A drone's wing slides onto two tubes, and this piece keeps it from sliding off again. It stays in the wing. From the joint face, the wing has a 3 mm thick nylon pad with an opening of 5.4 x 10.4 mm, and behind the pad a space 23 mm wide between two webs, in line with the opening's long side. The fuselage has a slot of 6 x 11 mm, 14.5 mm deep, with a 1 mm chamfer at its mouth. An M3 x 8 cap screw crosses that slot's thin direction 8.5 mm inside the joint face; its head and tip bear in the fuselage's nylon. In a hard level landing the joint pulls with 370 N along the span. One screw must release the wing in the field. 120 pieces a year.

The pull must pass from a nylon wing to a nylon body through a small slot, so this piece is a T of 5 mm aluminium 6061-T6. Its head, 22 x 5 mm, bears on the back of the pad. Round reliefs at the inner corners let the shoulders lie flat. They leave about 27 mm² of flat contact, so the nylon sees 370 / 27 = 14 MPa before the glue helps.

The tongue is 10 mm wide and reaches 14 mm past the joint face. It has 0.5 mm of play on each side in the slot, so the tubes locate the wing and the tongue does not fight them. Chamfers of 1 mm on its end help it in.

The tongue is tapped M3, so the screw clamps onto it and pins it on both sides. The weakest section is at the thread: (10 - 3) x 5 = 35 mm², or 11 MPa. The outline is laser-cut, the end chamfered on the mill, and the thread made in a jig.

CAD program (CadQuery, mm):

```python
"""Wing lock. Its head is bonded behind the wing's pad, between two webs. Its tongue lies free in the fuselage's slot; the screw seats on it, and pins it there by head and tip.

x runs into the wing from the back of the pad, so the joint face is at x = -3.
"""

import cadquery as cq

RIB_PAD = 3
LOCK_T, LOCK_W, LOCK_REACH, LOCK_HEAD, LOCK_SCREW = 5, 10, 14, (5, 22), 8.5
LOCK_LEAD = 1
SIDES = (-1, 1)

head = (
    cq.Workplane("XY")
    .box(*LOCK_HEAD, LOCK_T, centered=(False, True, True))
    .edges("|Z")
    .fillet(1)
)

lead = (
    cq.Workplane("XZ")
    .pushPoints([(-RIB_PAD - LOCK_REACH, s * LOCK_T / 2) for s in SIDES])
    .polygon(4, 2 * LOCK_LEAD)
    .extrude(LOCK_W, both=True)
)

lock = (
    cq.Workplane("XY", origin=(-RIB_PAD - LOCK_REACH, 0, 0))
    .box(RIB_PAD + LOCK_REACH, LOCK_W, LOCK_T, centered=(False, True, True))
    .edges("|Z and <X")
    .chamfer(LOCK_LEAD)
    .union(head)
    .faces(">Z")
    .workplane(origin=(0, 0, 0))
    .pushPoints([(-1, s * (LOCK_W / 2 + 1)) for s in SIDES])
    .hole(2 * 1.6)  # the shoulders lie flat on the pad
    .cut(lead)
    .faces(">Z")
    .workplane(origin=(-RIB_PAD - LOCK_SCREW, 0, 0))
    .hole(3)
)

result = lock
```
